The seat of a playground horse rests on a shallow wooden box, and this is the box's right-hand wall, one a horse, 200 a year. The datum is the middle of its upper edge, under the seat. Its inner face lies on a 25 mm board. Two steel bracket walls, 60 mm long and 5 mm thick, stand proud of that board, centred at ±65 mm along the rail and running its full height.

Four M8 carriage bolts cross 50 mm down. Those at ±65 mm have their heads on this rail's outside, and those at ±117 mm have their nuts there. The box is 268 mm long and 100 mm high. A 21 mm cap closes each end with two 3.5 x 45 mm wood screws, 25 and 75 mm down, in the middle of the rail's thickness. The seat carries 695 N, and the box gets wet.

The rail must lie flat on the board although two steel walls stand in its way, so it gets two recesses, 5 mm deep and 60.8 mm long. The 0.8 mm is play for paint and bending. They also keep the brackets from shifting along the box.

I use 21 mm plywood, which leaves 16 mm behind the recesses. Square seats, 9 mm wide and 5.5 mm deep, keep the two carriage bolts from turning, so they tighten from the other side with one spanner. At the outer bolts, 20 mm pockets sink the nuts by 7 mm and still take a socket.

Each end has two 2.5 mm pilot holes, 26 mm deep for the 24 mm of screw that enters. Placed 25 mm above and below the bolt line, they pass the nut pockets with almost 14 mm of wood between.

The rail is routed from sheet, its end holes are drilled in a jig, and it is painted.

The lower outside edge is rounded to 3 mm along its whole length, because a child's legs can strike it, and on a sharp corner paint wears thin. The caps' lower outside corners carry this edge on, and left square they would stand 1.2 mm proud of the rounded rail. I have asked the caps' designer for the same 3 mm, at the upper outside corners too, so that one cap, turned over, fits either end.

The part in CadQuery (millimetres):

```python
"""Near rail."""

import cadquery as cq

PLY = 21
EDGE_R = 3  # round-over of the lower outside edge, beside a child's legs
BOX_H = 100  # rails and end caps
RAIL_L = 268
BOLT_X = 65  # brackets and inner cross bolts, either side of the rail's middle
OUTER_BOLT_X = 117
BOLT_Z = -BOX_H / 2
M8_HOLE = 8.5
NECK_W, NECK_R, NECK_DEPTH = 9, 1.5, 5.5  # keeps a carriage bolt's square neck from turning
SINK_D, SINK_DEPTH = 20, 7  # takes an M8 nut and its socket
SCREW_PILOT = 2.5
CAP_SCREW_L, CAP_SCREW_PITCH = 45, 50
BLOCK_L = 60
BLOCK_WALL = 5
HOUSING_PLAY = 0.8
INNER_HOLES = [(-BOLT_X, BOLT_Z), (BOLT_X, BOLT_Z)]
OUTER_HOLES = [(-OUTER_BOLT_X, BOLT_Z), (OUTER_BOLT_X, BOLT_Z)]
PILOT_DEPTH = CAP_SCREW_L - PLY + 2


def neck_seats(places):
    return (
        cq.Workplane("XY", origin=(0, 0, PLY))
        .pushPoints(places)
        .rect(NECK_W, NECK_W)
        .extrude(-NECK_DEPTH)
        .edges("|Z")
        .fillet(NECK_R)
    )


heads = INNER_HOLES
sunk = OUTER_HOLES

# recesses for the brackets' walls
housings = (
    cq.Workplane("XY")
    .pushPoints(INNER_HOLES)
    .rect(BLOCK_L + HOUSING_PLAY, BOX_H)
    .extrude(BLOCK_WALL)
)

board = (
    cq.Workplane("XY")
    .center(0, BOLT_Z)
    .rect(RAIL_L, BOX_H)
    .extrude(PLY)
    .edges(">Z and <Y")
    .fillet(EDGE_R)
    .cut(housings)
    .faces(">Z")
    .workplane(origin=(0, 0, PLY))
    .pushPoints(INNER_HOLES)
    .hole(M8_HOLE)
    .faces(">Z")
    .workplane(origin=(0, 0, PLY))
    .pushPoints(sunk)
    .cboreHole(M8_HOLE, SINK_D, SINK_DEPTH)
    .cut(neck_seats(heads))
)

for end in (-1, 1):
    pilots = (
        cq.Workplane("YZ", origin=(end * RAIL_L / 2, BOLT_Z, PLY / 2))
        .pushPoints([(side * CAP_SCREW_PITCH / 2, 0) for side in (-1, 1)])
        .circle(SCREW_PILOT / 2)
        .extrude(-end * PILOT_DEPTH)
    )
    board = board.cut(pilots)

result = board
```
